- Two of these end the turn of a robot's base, one for each direction: 3,000 a year, plus spares.
- Each lies at an end of a straight slot in an iron casting, 32 mm wide and 17 mm deep, with 7.5 mm corner radii. The pad is glued to the casting, midway across the slot. A steel plate covers the slot, except for a 21 mm wide opening along its middle, which reaches over the pad's first 10 mm.
- A steel slider, 31.6 mm wide and 16.7 mm high, runs along the slot and hits the pad squarely. At first contact its face is 50 mm from the slot's end.
- The drive can lean on the pad with 15 kN. That must leave no mark.
- A runaway brings about 1,050 J. The slider must then stop within 26 mm, and the pad may be spent.
- Grease and some coolant are present.

Two loads decide this part: it must stay whole at 15 kN and give way above that. A rubber block would creep under the first, and a hard steel one would pass the blow on to the casting. Soft aluminium 1050-H14 does both jobs.

At 16 × 16 mm, 15 kN makes 59 MPa, below the metal's yield of roughly 100 MPa. For 1,050 J over an estimated 23 mm the mean force is 46 kN, to be confirmed by a crush test.

The length fills the 50 mm between slider and slot end. The 16 mm width seats on the flat part of that end, which is 17 mm wide between the corner radii, so it must be glued within 0.5 mm of the slot's middle. Crushed by 23 mm, the pad swells to about 474 mm² of section, and the slot offers 544. By then the slider's face is past the plate's opening, and all that is left of the pad lies under solid plate.

It is sawn from square bar and tumbled, with no further machining.

The model, in CadQuery:

```python
"""Stop pad."""

import cadquery as cq

STOP_PAD = (16, 50)

result = cq.Workplane("XY").rect(*STOP_PAD).extrude(STOP_PAD[0])
```
